- Lines the hollow first joint of a robot arm, so that its cables never touch the centre gear, which spins round them at up to 1,240 rpm.
- Datum: the turntable's floor, height 0; the sleeve turns with it.
- Turntable: a socket of 68.1 bore, 10 deep below the floor, with a 62 cable hole going on beneath.
- Gear and reducer: smallest bore 71, up to height 108.
- Radial seal for a 68 shaft, at heights 108 to 116, fixed in the base. It holds back the grease and is pushed on from the top. A fixed rubber bush begins at height 120.
- Motion against the seal: ±165°, up to 203°/s.
- Twelve cables of 6 to 12 mm pass through and twist.
- 60 a year.

Seal and reducer leave a narrow ring: 68 outside for the lip, and 62 inside to run flush with the cable hole below. That makes a tube with a 3 mm wall and 1.5 mm of air to the spinning bore.

Stainless 304 suits the lip, since the running surface can be neither painted nor allowed to rust. At 203°/s the lip slides at only 0.12 m/s, so I leave the tube unhardened.

The length is 128. Ten millimetres sit in the socket, where the 0.1 mm of play takes retaining compound; this holds the tube and seals the grease in as well. The top stands 2 mm above the seal, 2 short of the bush. The usual lead-in for a 68 shaft starts at 64, and on a blunter end the lip can fold back. At the same slope, a taper kept to the 2 mm above the seal would end at 66, 2 mm too wide. So it begins inside the seal, and runs from 68 at height 114 to 64 at the top; the lip itself runs lower, in the half of the seal that faces the grease. Both ends of the bore are chamfered, and tumbling takes off what burr is left, because the cables rub there.

It is turned from drawn tube, which leaves little to bore out. Turning also leaves a fine spiral, which would carry grease past the lip, so after tumbling the 68 is plunge-ground from height 108 to 114, to Ra 0.2 to 0.8 µm.

CAD program (build123d, mm):

```python
"""J1 sleeve. Turns with the turntable, and keeps the cables off the spinning centre gear; the seal runs on its upper end. Z points up, and the turntable's floor, the brief's height 0, lies at Z = -243."""

import math
from build123d import *

LEAD_IN = 0.5
J1_OUT = -135
TABLE_FLOOR = -243
CABLE_BORE = 62
J1_SEAL = (68, 85, 8)  # the radial seal: shaft, outside, width
J1_SLEEVE_RISE = 2  # above the seal
J1_SLEEVE_NOSE = 4  # the taper that leads the seal's lip on: its length, and what it takes off the diameter
J1_SLEEVE_D, J1_SLEEVE_Z = J1_SEAL[0], (TABLE_FLOOR - 10, J1_OUT + J1_SEAL[2] + J1_SLEEVE_RISE)
AXES = {"x": Vector(1, 0, 0), "y": Vector(0, 1, 0), "z": Vector(0, 0, 1)}


def point(axis, spot, level):
    u, v = spot
    return Vector({"x": (level, u, v), "y": (u, level, v), "z": (u, v, level)}[axis])


def outline(corners):
    """A face through corners (u, v), or (u, v, radius) where they are rounded."""
    spots, turns = [Vector(*c[:2]) for c in corners], []
    for k, (corner, here) in enumerate(zip(corners, spots)):
        back, on = (spots[k - 1] - here).normalized(), (spots[(k + 1) % len(spots)] - here).normalized()
        radius, half = corner[2] if len(corner) > 2 else 0, math.acos(max(-1, back.dot(on))) / 2
        leg = radius / math.tan(half)
        turns.append([here + back * leg, here + (back + on).normalized() * (radius / math.sin(half) - radius), here + on * leg] if radius else [here])
    edges = []
    for turn, following in zip(turns, turns[1:] + turns[:1]):
        edges += [Edge.make_three_point_arc(*turn)] if len(turn) == 3 else []
        edges += [Edge.make_line(turn[-1], following[0])] if (turn[-1] - following[0]).length > 1e-6 else []
    face = Face(Wire(edges))
    return face if face.normal_at().Z > 0 else -face


def turned(axis, profile, spot=(0, 0), mode=Mode.ADD):
    """Revolves corners (diameter, level) or (diameter, level, radius) about an axis through the spot."""
    centre, side = point(axis, spot, 0), AXES["y" if axis == "x" else "x"]
    with BuildSketch(Plane(centre, x_dir=side, z_dir=side.cross(AXES[axis]))) as sketch:
        add(outline([(c[0] / 2, *c[1:]) for c in profile]))
    return revolve(sketch.sketch, Axis(centre, AXES[axis]), mode=mode)


def chamfered(d, low, high, way=1):
    edge = d - way * 2 * LEAD_IN
    return [(edge, low), (d, low + LEAD_IN), (d, high - LEAD_IN), (edge, high)]


J1_SLEEVE = ([*chamfered(J1_SLEEVE_D, *J1_SLEEVE_Z)[:2], (J1_SLEEVE_D, J1_SLEEVE_Z[1] - J1_SLEEVE_NOSE), (J1_SLEEVE_D - J1_SLEEVE_NOSE, J1_SLEEVE_Z[1])], chamfered(CABLE_BORE, *J1_SLEEVE_Z, -1))


def lathed(outside, inside=None):
    turned("z", outside + (inside or [(0, outside[0][1]), (0, outside[-1][1])])[::-1])


with BuildPart() as tube:
    lathed(*J1_SLEEVE)

result = tube.part
```
